A jack stand's toothed post needs a running face behind it, low in the collar. The same part should close the collar's open back at the foot.

- Datum: the collar's lower edge, and the line of the tooth tips.
- Tooth pitch 15.5 mm; the post needs 0.75 mm of play here.
- Cheeks: structural steel, 25.4 mm apart.
- Post: cast iron, 24 mm wide. Its sides draft by 1° from the middle, so the tips stand 0.2 mm further back there than at the post's edges.
- The base's rear wall has its outer face 23.3 mm behind the tips, with its top at the collar's lower edge.
- A latch turns just behind: hub radius 12 mm, centre 16.5 mm behind the tips and 30 mm up. Its arm passes forward over this part, its underside 37.5 mm up at the hub's front and rising to the teeth.
- Loads: rubbing as the post rises, and an estimated 3.5 kN rearward from the post's foot when a load sits on the front of the saddle.
- Wet and salty at times. 60,000 a year.

A flat face shorter than the teeth's spacing could drop into a gap and catch. I make the upright 35 mm high. Above the bend, 29 mm of it is flat, nearly two pitches, so it always spans a gap. It still passes under the latch's arm.

Behind it there is little room. The face stands 0.75 mm behind the tips and the hub begins at 4.5 mm, so a 2.66 mm sheet leaves about 1.1 mm.

The lower end bends back into a foot 21.8 mm long, which ends 0.8 mm inside the outer face of the base's rear wall. Welded there and to both cheeks, it ties the open ends of the collar together. The post's draft makes its kick come in first at the middle, between the welds. Even if all 29 mm of flat height shares the load, as a strip with fixed ends, the sheet sees 3500 × 25.4 / 8 = 11,100 N·mm on a section of 29 × 2.66² / 6 = 34 mm³, or about 325 MPa. With ends free to turn it would be twice that, and the steel yields at 355 MPa, so the face may dish a little. Once its middle has given 0.2 mm, the post's edges bear too, within 1.5 mm of the cheeks, where the welds are; that is to be confirmed by test.

The material is structural steel, S355, cut and bent in a progressive die with a 3 mm inside radius. The width of 25.0 mm leaves 0.2 mm to each cheek.

The part in CadQuery (millimetres):

```python
"""Rear guide. Closes the collar behind the rack; its foot ties the cheeks to the base's rear wall. Its origin is its outer corner."""

import cadquery as cq

SHEET = 3.42  # 10 gauge: shells and collar
PAD_T = 2.66  # 12 gauge: pads, pivot rings and rear guide
FRONT_Y = -26
GAP = 25.4  # between the cheeks
WELD_GAP = 0.2  # to each cheek
GUIDE_H, GUIDE_R = 35, 3  # over two pitches, so that it cannot drop into a gap
POST_D = 25.5
FRONT_PLAY, REAR_PLAY = 0.55, 0.75  # unloaded: to the front wall; to rear guide and cap
POST_Y = FRONT_Y + SHEET + FRONT_PLAY + POST_D / 2
GUIDE_Y = POST_Y + POST_D / 2 + REAR_PLAY
GUIDE_FOOT = -FRONT_Y - GUIDE_Y  # it stands on the base's rear wall as the collar does on the front one

guide = (
    cq.Workplane("YZ")
    .polyline([
        (0, 0),
        (GUIDE_FOOT, 0),
        (GUIDE_FOOT, PAD_T),
        (PAD_T, PAD_T),
        (PAD_T, GUIDE_H),
        (0, GUIDE_H),
    ])
    .close()
    .extrude(GAP / 2 - WELD_GAP, both=True)
    .edges("|X and <Y and <Z")
    .fillet(GUIDE_R + PAD_T)
    .edges(cq.selectors.NearestToPointSelector((0, PAD_T, PAD_T)))
    .fillet(GUIDE_R)
)

result = guide
```
